- Anchors the M10 screw that tensions one side of a small conveyor belt.
- Datum: outer face of the conveyor's side beam, which is bare stainless 304, 3 mm thick.
- Screw axis: parallel to that face, 11 mm out from it. The screw turns in this part and pushes the edge of a sliding bearing plate.
- The plate's edge stands 10 mm from this part. It moves up to 10 mm toward it when the belt is slackened, and then touches it.
- A jam nut, 16 mm across flats, locks the screw.
- Load: up to 2 kN along the screw.
- Wet, acid feed drips on it, and it is hosed down.
- Four on each conveyor: 600 a year.

Bare stainless beams in acid feed call for a lug of the same 304: it welds on directly, and there is no paint to chip under a spanner.

The block is 40 × 26 mm, cut by laser from 15 mm plate and tapped M10 through the thickness. That gives one and a half diameters of thread, which suits a soft stainless that gets adjusted again and again. Around the thread 10 mm of metal remains above and 15 mm at each side.

2 kN at 11 mm bends the foot with 22 Nm. On 40 × 15 mm that is 15 MPa, so the lug itself is strong enough by far; the wide foot is there to spread the load over a 3 mm beam. With the hole at 11 mm, the jam nut's corners, 9.2 mm from the axis, still turn clear of the beam, but only by 1.8 mm: a weld bead under the nut would foul them. On the opposite face a bead would stop the bearing plate short of its 10 mm. So the lug gets 3 mm fillets along its two 15 mm ends, carried 10 mm round the corners on the nut's side, and none elsewhere. At 2 kN these welds see about 90 MPa, against a yield strength of 210 MPa for 304.

The model, in build123d:

```python
"""Cross take-up lug."""

from build123d import *

LUG_SIZE = (40, 26, 15)
JACK_H = 11


def rectangle(w, h, r=0, centre=(0, 0)):
    with BuildSketch() as s, Locations(centre):
        RectangleRounded(w, h, r) if r else Rectangle(w, h)
    return s.sketch


def between(x0, y0, x1, y1, r=0):
    return rectangle(abs(x1 - x0), abs(y1 - y0), r, ((x0 + x1) / 2, (y0 + y1) / 2))


def holes(d, points, plane=Plane.XY, depth=None):
    with Locations(plane), Locations(*points):
        Hole(d / 2, depth)


with BuildPart() as p:
    extrude(between(-LUG_SIZE[0] / 2, 0, LUG_SIZE[0] / 2, LUG_SIZE[1]), LUG_SIZE[2])
    holes(10, [(0, JACK_H)])

result = p.part
```
